A crop-spraying helicopter carries its liquid pump upright below the frame. This part joins the two. 100 a year.

- Frame: two M4 screws, 32 mm apart, 312 mm above the ground, against the inner face of a flat side plate.
- Pump: four M3 screws, 30 mm apart across, at 140 and 195 mm above the ground, on the same vertical centre line.
- The pump weighs 0.3 kg and its axis stands 29 mm off the part's face. Take a hard landing as 5 g, so 15 N.
- Room: 40 mm to each side of the centre line, between a leg and the spray boom.
- Splashed with farm chemicals and wash water.

All six screws are parallel, so a flat plate does the job with no bend. It is laser-cut from 3.04 mm 6061-T6 sheet, 50 mm wide and 198 mm tall, which leaves 15 mm free on each side.

The pump hangs off-centre, so a landing bends the plate: 15 N × 30.5 mm = 0.46 N m. The weakest section is at the upper pump screws, where about 26 mm of width is left. The stress there is about 11 MPa, far below what 6061-T6 bears.

A slot 20 mm wide and 64 mm long between the pump's screws saves weight. Holes are 3.4 and 4.5 mm, plain clearance for M3 and M4. The outer corners have a 6 mm radius, so they do not jab hands or hoses. The laser leaves sharp edges all round, which still cut: deburr them on both faces.

The model, in build123d:

```python
"""Pump hanger, drawn lying flat: y is the height above the ground, x = 0 the vertical centre line, z = 0 the face against the frame."""

from build123d import *

WINDOW_R = 6
PUMP_X = -232
PUMP_Z = 115
PUMP_FEET = (15, 25, 80)
PUMP_SCREWS = (16, 312)
HANGER_W, HANGER_T, HANGER_Z = 50, 3.04, (124, 322)
CLEAR = {2: 2.4, 2.5: 2.9, 3: 3.4, 4: 4.5, 5: 5.5, 6: 6.6}
SIDES = (1, -1)
PUMP_HANGER_SCREWS = [(PUMP_X + side * PUMP_SCREWS[0], PUMP_SCREWS[1]) for side in SIDES]
PUMP_HOLES = [(side * PUMP_FEET[0], z) for side in SIDES for z in PUMP_FEET[1:]]

with BuildPart() as hanger:
    with BuildSketch():
        with Locations((0, sum(HANGER_Z) / 2)):
            RectangleRounded(HANGER_W, HANGER_Z[1] - HANGER_Z[0], WINDOW_R)
        with Locations((0, PUMP_Z + sum(PUMP_FEET[1:]) / 2)):
            SlotOverall(64, 20, rotation=90, mode=Mode.SUBTRACT)
        with Locations(*[(x, PUMP_Z + z) for x, z in PUMP_HOLES]):
            Circle(CLEAR[3] / 2, mode=Mode.SUBTRACT)
        with Locations(*[(x - PUMP_X, z) for x, z in PUMP_HANGER_SCREWS]):
            Circle(CLEAR[4] / 2, mode=Mode.SUBTRACT)
    extrude(amount=HANGER_T)

result = hanger.part
```
